This plate carries the heated stack of a tube shaker round a 3 mm circle at up to 1,500 rpm, where every kilogram that moves adds 37 N of shaking force. From its centre, it runs on four 608 ball bearings (22 mm outside, 7 wide), fitted from below: one at the centre, which takes 83 N sideways, and three at 60 mm radius, at 0, 120 and 240 degrees, which carry it with up to 80 N each. Screw heads 9.4 mm wide stand 2.2 mm above the three outer bearings. A heat sink stands on top with M4 screws at (±48, ±59.5) mm; M4 spring anchors pull down with 38 N each at 60 mm radius, at 90, 210 and 330 degrees; an M4 earth screw goes at (-36, -72), and a cable bundle is tied down near (7, -82). Build rate is 1,500 a year.

Weight costs force here, so the plate is aluminium 6061-T6: about 0.4 kg at 10 mm thick, where steel would be 1.2 kg and add 30 N.

Ten millimetres holds a full 7 mm bearing seat and a 3 mm ledge above it, through which the plate rests on the three bearings that carry it. The 18 mm opening in each ledge lets the 9.4 mm screw heads in, and they end 0.8 mm below the top face, clear of the sink.

The seats are 22.03 mm, which leaves room for retaining compound. All four are bored in one set-up, because their pitch decides how freely the drive turns. The outline, 120 by 134 mm without its lugs, is laser-cut first.

The plate swells round the bearing at 0 degrees and has a small lug for the earth screw. A 12 mm tongue carries the cable, with a notch in each edge to keep the tie from sliding off. The sink's screws, the anchors and the earth screw go into M4 threads in the plate.

The model, in build123d:

```python
"""Carrier."""

from functools import cache
from math import cos, radians, sin
from build123d import *

SINK_SCREWS = [(x, y) for x in (-48, 48) for y in (-59.5, 59.5)]
BEARING_D = 22
BEARING_W = 7
RELIEF_D = 18
SEAT_D = BEARING_D + 0.03
CIRCLE_R = 60
IDLERS, SPRINGS = ([(CIRCLE_R * cos(radians(a)), CIRCLE_R * sin(radians(a))) for a in range(first, 360, 120)] for first in (0, 90))
CARRIER, CARRIER_T, TONGUE, TONGUE_X, TIE_Y, BOND_AT = (120, 134), 10, (12, 22), 7, -82, (-36, -72)
CARRIER_TAPPED = SINK_SCREWS + SPRINGS + [BOND_AT]
UP = (Align.CENTER, Align.CENTER, Align.MIN)
CENTRE = [(0, 0)]


def rod(d, z0, z1, at=CENTRE):
    """Cylinders between two heights."""
    with BuildPart(mode=Mode.PRIVATE) as rods:
        with Locations(*[(x, y, min(z0, z1)) for x, y in at]):
            Cylinder(d / 2, abs(z1 - z0), align=UP)
    return rods.part


@cache
def carrier_outline():
    with BuildSketch(mode=Mode.PRIVATE) as outline:
        RectangleRounded(*CARRIER, 6)
        with Locations((TONGUE_X, -CARRIER[1] / 2)):  # the leads are tied to this tongue
            Rectangle(*TONGUE, align=(Align.CENTER, Align.MAX))
        fillet([v for v in outline.vertices() if abs(v.X - TONGUE_X) < TONGUE[0]], 3)
        with Locations(IDLERS[0]):
            Circle(BEARING_D / 2 + 4)
        with Locations(BOND_AT):  # lug for the earth wire
            Circle(7)
        with Locations((TONGUE_X, TIE_Y)), GridLocations(TONGUE[0] + 3, 0, 2, 1):  # notches keep the tie on
            Circle(3, mode=Mode.SUBTRACT)
    return outline.sketch


seats = CENTRE + IDLERS
with BuildPart() as carrier:
    extrude(carrier_outline(), amount=CARRIER_T)
    add([rod(SEAT_D, 0, BEARING_W, seats), rod(RELIEF_D, 0, CARRIER_T, seats), rod(4, 0, CARRIER_T, CARRIER_TAPPED)], mode=Mode.SUBTRACT)

result = carrier.part
```
